- Joins the lower end of a diagonal brace to a column in a patient lift's frame. It must come off for transport.
- Column: 100 mm square, with M10 threads 36 mm either side of its centre line.
- Heights count from a level L. On two opposite faces the threads are at L+28 and L-15; on the other two at L-28 and L+15, because the bolts cross inside the column.
- Brace: tube, 60 x 40 x 3 mm, with its 40 mm side level and a 6 mm drain hole in its underside near each end. It rises outward at 45°, and its centre line meets the plate at L-10 on every face.
- Thrust along the brace: up to 15 kN.
- Stay within the column's width.
- Dry room, painted white.
- 960 a year.

The two hole patterns are the same one turned upside down. If the plate's outline is symmetrical about L, one plate serves all four faces, so I make it 98 x 120 mm with the rows 28 and 15 mm from its middle.

The slanting tube leaves a footprint 85 mm high, from 52 mm below L to 32 above. That leaves at least 7 mm for the weld, whichever way up the plate is. The bolts stand 36 mm out, so a 22 mm bolt flange still clears the tube's side by 5 mm.

It is laser-cut from 6 mm S235, which welds to the brace without trouble. The thrust's downward part puts 15 kN x 0.707 / 4 = 2.7 kN on each bolt, or 44 MPa of bearing pressure in the plate. Holes are 11 mm for M10. An 8 mm hole in the middle vents the tube during welding. The weldment is then powder coated.

The model, in build123d:

```python
"""Knee plate."""

from build123d import *

PLATE_W, PLATE_T, PLATE_CORNER, VENT = 98, 6, 3, 8
BOLT_X, BOLT_Z, BOLT_HOLE = 36, 12.5, 11
KNEE_H = 120
KNEE_ROWS = (28, -15)  # from L, with y up; upside down, the same plate fits the column's other two faces


def bolt_group(centre=0, rows=(BOLT_Z, -BOLT_Z)):
    return [(centre + s * BOLT_X, row) for s in (-1, 1) for row in rows]


height = KNEE_H
rows = KNEE_ROWS
vent = 0

with BuildPart() as plate:
    with BuildSketch():
        RectangleRounded(PLATE_W, height, PLATE_CORNER)
        with Locations(*bolt_group(0, rows)):
            Circle(BOLT_HOLE / 2, mode=Mode.SUBTRACT)
        with Locations((0, vent)):
            Circle(VENT / 2, mode=Mode.SUBTRACT)  # vents the tube in welding
    extrude(amount=PLATE_T)

result = plate.part
```
